Two upright cheeks join a model excavator's quick coupler to a hanging grab. Please design the cheek; we need 600 a year.

Measure x along the line of the coupler pins and z up from the grab's hinge axis, midway between the pins.

- Coupler pins: 6 mm, at (±26, 31). The coupler fills the 40 mm between the cheeks.
- Base plate: 3 mm thick, from z = 8 to 11 and x = −33 to 28.5. It has a 3.25 mm wide slot from x = −33 to −24.9 and a 6.25 mm wide one from −6.1 to 6.1. In the middle slot a swing stop's tab takes the inner 3 mm of the width; beside it, under the cheek, a hanger ear fills the lower 1.4 mm.
- Two 4 mm round threaded bosses, at (±15, 29), so that a cable socket can go on either.

A 25 N sideways push at the grab's tips, 252 mm below the pins, puts about 147 N on one cheek. It works outdoors, in sand and wet.

The slots call for 3 mm plate, so the cheek is laser-cut from S235 and welded to the base. Its front tab goes the full 3 mm through. The middle tab is only 1.4 mm high, because the ear comes up from below: 2.8 mm together in a 3 mm plate.

Round each pin the outline is an 8.3 mm radius, which leaves 5.3 mm of steel outside the hole. With 147 N shared by two pins, the bearing pressure is 74 / (6 × 3) = 4 MPa, so strength doesn't decide the thickness. The top edge dips to z = 34.6 between the lobes.

The boss holes are 4.25 mm, so that the 4 mm bosses drop in for welding. The 6 mm pin holes are reamed through both cheeks after welding; heat would otherwise pull them out of line. Laser-cut at their finished size, they would leave the reamer nothing to cut, so the program draws them 5.5 mm, which leaves 0.25 mm all round. A 5.8 mm drill, guided by a jig, goes through both cheeks first, and the reamer takes the last 0.1 mm all round. Bare S235 would rust outdoors, so paint follows the reaming, with the pin holes kept clear.

The part in FreeCAD (millimetres):

```python
"""Adapter cheek, drawn flat: y here is the brief's z, and the plate's thickness runs along z."""

from math import atan2, cos, degrees, radians, sin
import FreeCAD as App
import Part
from FreeCAD import Vector

HEAVY_T = 3
TAB_PLAY = 0.25
MOUNT_PITCH = 52
MOUNT_Z = 31
MOUNT_D = 6
REAM_STOCK = 0.25  # left all round the pin holes, which are drilled and reamed to MOUNT_D after welding
PLATE_Z = 8
PLATE_FRONT = -33
PLATE_BACK = 28.5
CHEEK_R, CHEEK_WAIST_Z, CHEEK_TAB_L = 8.3, 34.6, 8
CHEEK_HOLE_X, CHEEK_HOLE_Z = 15, 29
SHARED_TAB_L, SHARED_TAB_H = 12, 1.4  # a cheek from above and an ear from below share one slot
INSERT_D = 4  # the welded bosses that carry small threads


def polar(centre, radius, angle, on=0.0):
    """A point on a circle, moved on along the tangent, anticlockwise."""
    a = radians(angle)
    return centre + Vector(radius * cos(a) - on * sin(a), radius * sin(a) + on * cos(a), 0)


foot, front, back = PLATE_Z + HEAVY_T, Vector(-MOUNT_PITCH / 2, MOUNT_Z, 0), Vector(MOUNT_PITCH / 2, MOUNT_Z, 0)
waist = 2 * degrees(atan2(MOUNT_Z + CHEEK_R - CHEEK_WAIST_Z, MOUNT_PITCH / 2))

# foot with its two tabs, then up to the back lobe
base = Part.makePolygon([
    Vector(PLATE_FRONT, foot, 0),
    Vector(PLATE_FRONT, foot - HEAVY_T, 0),
    Vector(PLATE_FRONT + CHEEK_TAB_L, foot - HEAVY_T, 0),
    Vector(PLATE_FRONT + CHEEK_TAB_L, foot, 0),
    Vector(-SHARED_TAB_L / 2, foot, 0),
    Vector(-SHARED_TAB_L / 2, foot - SHARED_TAB_H, 0),
    Vector(SHARED_TAB_L / 2, foot - SHARED_TAB_H, 0),
    Vector(SHARED_TAB_L / 2, foot, 0),
    Vector(PLATE_BACK - 2, foot, 0),
    polar(back, CHEEK_R, -25),
])

# the front edge leaves the lobe along its tangent; the arc's middle lies halfway between tangent and chord
start, end = polar(front, CHEEK_R, 200), Vector(PLATE_FRONT, foot, 0)
tangent = polar(front, CHEEK_R, 200, on=1) - start
chord = end - start
toward = tangent + chord * (1 / chord.Length)
middle = start + toward * (chord.Length ** 2 / (2 * toward.dot(chord)))

arcs = [
    Part.Arc(polar(back, CHEEK_R, -25), polar(back, CHEEK_R, 45), polar(back, CHEEK_R, 90 + waist)),
    Part.Arc(polar(back, CHEEK_R, 90 + waist), Vector(0, CHEEK_WAIST_Z, 0), polar(front, CHEEK_R, 90 - waist)),
    Part.Arc(polar(front, CHEEK_R, 90 - waist), polar(front, CHEEK_R, 135), start),
    Part.Arc(start, middle, end),
]
outline = Part.Wire(base.Edges + [arc.toShape() for arc in arcs])
cheek = Part.Face(outline).extrude(Vector(0, 0, HEAVY_T))

holes = [
    Part.makeCylinder((INSERT_D + TAB_PLAY) / 2, HEAVY_T + 2, Vector(x, CHEEK_HOLE_Z, -1))
    for x in (-CHEEK_HOLE_X, CHEEK_HOLE_X)
]
holes += [
    Part.makeCylinder(MOUNT_D / 2 - REAM_STOCK, HEAVY_T + 2, centre + Vector(0, 0, -1))
    for centre in (front, back)
]

result = cheek.cut(holes)
Part.show(result)
```
